Two shelves, one above the other, carry the electronics in the middle of a drone, and one part should serve as both. They stand on M3 pillars at (±30, ±30) mm from the centre. The lower shelf carries a 73 g autopilot on soft M3 mounts at (±16, ±40). The upper one carries a 36 g satellite receiver with a built-in compass, on M3 screws at (0, ±18). Leads with small plugs must pass up and down at both x sides. The lower shelf goes in through a roof hatch of 88 x 100 mm with 8 mm corners; the upper one lies over the hatch, its underside level with the roof's outer face. At 200 drones a year, that makes 400.

One hole pattern for both levels saves a second part: ten 3.4 mm holes take the pillars, the autopilot's mounts and the receiver's screws, and each level leaves some unused.

The outline is 84 x 96 mm with 8 mm corners, which passes the hatch with 2 mm to spare all round. At x = ±32 there is a slot of 12 x 36 mm for leads and their plugs. It leaves a 4 mm strip at the edge and ends 10 mm short of the pillar holes.

Phenolic laminate suits the compass because it is not magnetic, and it cannot short a board that touches it. At 2 mm it is stiff enough for loads of about 1 N. The tray is milled flat from sheet, with no pockets or threads.

The part in FreeCAD (millimetres):

```python
"""Avionics tray."""

import FreeCAD as App
import Part
from FreeCAD import Vector

CLEAR = {3: 3.4, 4: 4.5}
STACK = [(x, y) for x in (-30, 30) for y in (-30, 30)]
TRAY_L, TRAY_W, TRAY_T, TRAY_CABLE_X = 84, 96, 2, 32
PILOT_MOUNTS = [(x, y) for x in (-16, 16) for y in (-40, 40)]
GNSS_SCREWS = [(0, -18), (0, 18)]


def holes(points, diameter):
    return [Part.makeCylinder(diameter / 2, TRAY_T + 2, Vector(x, y, -1)) for x, y in points]


def cable_slot(x, length, width):
    r = width / 2
    h = length / 2 - r
    a, b = Vector(x - r, -h, -1), Vector(x + r, -h, -1)
    c, d = Vector(x + r, h, -1), Vector(x - r, h, -1)
    wire = Part.Wire([
        Part.Arc(a, Vector(x, -h - r, -1), b).toShape(),
        Part.LineSegment(b, c).toShape(),
        Part.Arc(c, Vector(x, h + r, -1), d).toShape(),
        Part.LineSegment(d, a).toShape(),
    ])
    return Part.Face(wire).extrude(Vector(0, 0, TRAY_T + 2))


def make_avionics_tray():
    tray = Part.makeBox(TRAY_L, TRAY_W, TRAY_T, Vector(-TRAY_L / 2, -TRAY_W / 2, 0))
    corners = [e for e in tray.Edges if e.BoundBox.ZLength > TRAY_T / 2]
    tray = tray.makeFillet(8, corners)
    cutters = holes(STACK + PILOT_MOUNTS + GNSS_SCREWS, CLEAR[3])
    cutters += [cable_slot(x, 36, 12) for x in (-TRAY_CABLE_X, TRAY_CABLE_X)]
    return tray.cut(cutters)


result = make_avionics_tray()
Part.show(result)
```
